Grain drops from a hopper into a sloping screw conveyor through a short round passage, which also carries the hopper.

- Conveyor tube: 114.3 mm outside, 3 mm wall, with a 107.9 mm round hole in its upper side.
- The passage stands square to the tube, centred on the hole.
- At its top a flat flange with a 108.3 mm bore is welded on; the flange's underside lies 100 mm from the tube's axis.
- Load: 0.5 kN from hopper, grain and a sack on the rim, with 120 N·m of bending.
- Grain must not lodge inside. Food contact, hot washing.
- Quantity: 120 a year.

A piece of the conveyor's own pipe, 114.3 x 3 in 304 stainless, gives a 108.3 mm bore that matches the flange and is only 0.2 mm a side wider than the hole below. Strength is ample: 120 N·m on a section modulus of 28,400 mm³ is 4.2 MPa.

The difficulty is the saddle, because both pipes have the same diameter. A full saddle would run down to the tube's axis and thin to a feather edge at each side, which would burn away in welding. I cut the tips off flat 18 mm from the axis, where nearly the whole wall is still there.

The saddle itself is cut to 114.4 mm, 0.05 mm clear of the tube all round. The upper end is sawn square at 100 mm for the flange. At the crown about 43 mm of pipe stands free, so a torch can get round the joint. The outside is polished.

CAD program (CadQuery, mm):

```python
"""Neck."""

import cadquery as cq

PLATE_T = 6
TUBE_D = 114.3
TUBE_WALL = 3
TUBE_R, BORE = TUBE_D / 2, TUBE_D - 2 * TUBE_WALL
NECK_H = 106
SADDLE_D, SADDLE_TIP = TUBE_D + 0.1, 18  # the tips of a saddle end this far from the tube's axis
length = NECK_H - PLATE_T

saddle = cq.Workplane("YZ").circle(SADDLE_D / 2).extrude(TUBE_D, both=True)

result = (
    cq.Workplane("XY")
    .workplane(offset=SADDLE_TIP)
    .circle(TUBE_R)
    .circle(BORE / 2)
    .extrude(length - SADDLE_TIP)
    .cut(saddle)
)
```
